One side wall of a box-shaped robot forearm that works between a cow's legs. All points are (along, up) in mm from the elbow axis.

- Top rail, 20 mm square: from 34 to 353 along, centred at +20. Bottom rail, 20 mm square: from −130 to 308 along, centred at −104. Both take M4 slot nuts.
- Elbow block behind the wall, with a sloping front from (−130, −80) to (−14, 30). M4 threads at (−42, −35) and (22, 21); M5 bolts at (−96, −86) and (−88, −68), and a third through the bottom rail at (−98, −104).
- Cross members, M5: (54, 20), (308, 20), (78, −104).
- Wrist block, M4: (311, −34), (311, 0).
- Actuator bar, M6: (113, −85).
- Electronics box, 2.9 mm tapping screws: (140, −77) and (252, −77).
- Load: about 450 N of vertical shear when a cow treads on the cups.
- Manure, wash water, contact with legs.
- 20 a year.

Two rails 124 mm apart only work as one deep beam if something carries shear between them. A flat plate screwed to both does that. In 3 mm aluminium the shear is 450 / (124 × 3) = 1.2 MPa, so strength leaves plenty in hand and nothing needs folding.

The outline follows what lies behind it: the elbow block's sloping front, the ends of both rails, and a slanted far edge from the bottom rail's end to that of the top rail, which lies further out. It measures 483 × 144 mm. There is no hole at the elbow axis, so the plate also covers the bearing.

Every fixing is a plain clearance hole, from 3.4 mm for the box to 6.6 mm for the actuator bar. The laser cuts them all in one setting, and they then place the inner pieces relative to each other to within about 0.5 mm, since each screw has some 0.25 mm of play to every side. Faces and edges are brushed smooth, since legs rub against them, and the plate is anodised against manure and washing.

The model, in FreeCAD:

```python
"""Forearm head side."""

import math
import FreeCAD as App
import Part
from FreeCAD import Vector

CLEAR = {3: 3.4, 4: 4.5, 5: 5.5, 6: 6.6, 8: 9}
SMALL = 20
ELBOW = Vector(192, 220, 0)
FORE_T = 3
FORE_Z = (106, 250)
FORE_FAR = (505, 545)
FORE_NOSE = [(62, FORE_Z[0] + SMALL), (62, 140), (178, 250)]
TOP_RAIL_Z, LOW_RAIL_Z = FORE_Z[1] - SMALL / 2, FORE_Z[0] + SMALL / 2
TOP_CROSS_Y, LOW_CROSS_Y = (246, 500), (270,)
TOP_SCREWS, LOW_SCREWS = (314, 430), (156, 382, 490)
BLOCK_SCREWS = [(150, 185), (214, 241)]
ROD_BOLTS = [(94, LOW_RAIL_Z), (96, 134), (104, 152)]
WRIST = Vector(520, 205, 0)
WRIST_LEVER = 70
PIVOT_SCREWS = [(503, 186), (503, 220)]
ACTUATOR_L = 215
ANCHOR = Vector(WRIST.x - ACTUATOR_L, WRIST.y - WRIST_LEVER, 0)
BOX = (50, 120, 44)
BOX_Y = 388
BOX_Z = 128
BOX_SCREW = 56


def polygon(*corners):
    """A face through corners (x, y) or (x, y, radius)."""
    ends = []
    for before, corner, after in zip(corners[-1:] + corners[:-1], corners, corners[1:] + corners[:1]):
        here, radius = Vector(corner[0], corner[1], 0), corner[2] if len(corner) > 2 else 0
        back = (Vector(before[0], before[1], 0) - here).normalize()
        on = (Vector(after[0], after[1], 0) - here).normalize()
        half = back.getAngle(on) / 2
        reach = radius / math.tan(half)
        crown = here + (back + on).normalize() * (radius / math.sin(half) - radius) if radius else None
        ends.append((here + back * reach, crown, here + on * reach))
    return closed(ends)


def closed(ends):
    edges = []
    for (first, crown, last), following in zip(ends, ends[1:] + ends[:1]):
        if crown is not None:
            edges.append(Part.Arc(first, crown, last).toShape())
        if (following[0] - last).Length > 1e-6:
            edges.append(Part.LineSegment(last, following[0]).toShape())
    return Part.Face(Part.Wire(edges))


def xy(point):
    return point.x, point.y


def holes(points, d):
    return [Part.makeCylinder(d / 2, FORE_T, Vector(x, y, 0)) for x, y in points]


def from_elbow(point):
    return point[0] - ELBOW.x, point[1] - ELBOW.y


CROSS_AT = [(y, TOP_RAIL_Z) for y in TOP_CROSS_Y] + [(y, LOW_RAIL_Z) for y in LOW_CROSS_Y]
RAIL_SCREWS = [(y, TOP_RAIL_Z) for y in TOP_SCREWS] + [(y, LOW_RAIL_Z) for y in LOW_SCREWS]
BOX_SCREWS = [(BOX_Y + y, BOX_Z + BOX[2] / 3) for y in (-BOX_SCREW, BOX_SCREW)]


def forearm_side(*extra):
    corners = [(FORE_NOSE[0][0], FORE_Z[0]), (FORE_FAR[0], FORE_Z[0]), (FORE_FAR[1], FORE_Z[1]), *reversed(FORE_NOSE[1:])]
    plate = polygon(*((*from_elbow(corner), 3) for corner in corners)).extrude(Vector(0, 0, FORE_T))
    drills = []
    for points, size in ((RAIL_SCREWS + BLOCK_SCREWS + PIVOT_SCREWS, CLEAR[4]), (CROSS_AT + ROD_BOLTS, CLEAR[5]), ([xy(ANCHOR)], CLEAR[6]), *extra):
        drills += holes([from_elbow(point) for point in points], size)
    return plate.cut(drills)


result = forearm_side((BOX_SCREWS, CLEAR[3]))
Part.show(result)
```
